Upper leg link for a walking robot, 4,800 a year. It joins two servo horns whose shafts are parallel and 83 mm apart. Both horns sit on the same face of the link.

Take the hip shaft as datum, x toward the knee. Each horn is 20 mm across with four M3 threads on a 14 mm circle, two of them on the x axis. Each also has a central M3 screw with a 5.5 mm head, which rests on the horn and must be reachable once the link is on.

The worst load is 12 N at the foot with the leg straight. The foot is then 121 mm beyond the knee shaft, and its line of action lies 21 mm to the side of the link's mid-plane. The link must not take a set.

Left and right legs are both needed. The robot is used indoors by pupils, who will take it apart often.

Two flat horns on one face ask for nothing more than a flat plate. I cut it by laser from 3 mm 5052-H32. With no countersinks, either face can take the horns, so one piece makes left and right legs.

Both ends are round with a 12 mm radius, 2 mm more than the horn. Each has four 3.2 mm holes round a 7 mm centre hole, which lets the 5.5 mm screw head through to the horn.

One edge is straight. The other is hollowed to a 66 mm radius, which takes weight out and leaves a waist 12 mm deep. There the straight leg puts 12 N × 162 mm = 1.94 N·m on 72 mm³, or 27 MPa. The sideways offset twists the waist with 12 N × 21 mm = 0.25 N·m, adding about 8 MPa of shear. Yield is about 190 MPa, so the plate springs back.

CAD program (CadQuery, mm):

```python
"""Femur."""

import math
import cadquery as cq

PLATE_T = 3
M3_CLEAR = 3.2
HORN_PCD = 14
FEMUR_L, FEMUR_END_R, FEMUR_HOLLOW_R, FEMUR_HORN_HOLE = 83, 12, 66, 7

# The hollow's arc is tangent to both round ends
reach = FEMUR_HOLLOW_R + FEMUR_END_R
hollow_y = math.sqrt(reach**2 - (FEMUR_L / 2) ** 2)
meet_x = FEMUR_END_R * (FEMUR_L / 2) / reach
meet_y = FEMUR_END_R * hollow_y / reach

femur = (
    cq.Workplane("XY")
    .moveTo(0, -FEMUR_END_R)
    .lineTo(FEMUR_L, -FEMUR_END_R)
    .threePointArc((FEMUR_L + FEMUR_END_R, 0), (FEMUR_L - meet_x, meet_y))
    .threePointArc((FEMUR_L / 2, hollow_y - FEMUR_HOLLOW_R), (meet_x, meet_y))
    .threePointArc((-FEMUR_END_R, 0), (0, -FEMUR_END_R))
    .close()
    .extrude(PLATE_T / 2, both=True)
)

for x in (0, FEMUR_L):
    femur = (
        femur.faces(">Z")
        .workplane(origin=(x, 0, 0))
        .hole(FEMUR_HORN_HOLE)
        .faces(">Z")
        .workplane(origin=(x, 0, 0))
        .polarArray(HORN_PCD / 2, 0, 360, 4)
        .hole(M3_CLEAR)
    )

result = femur
```
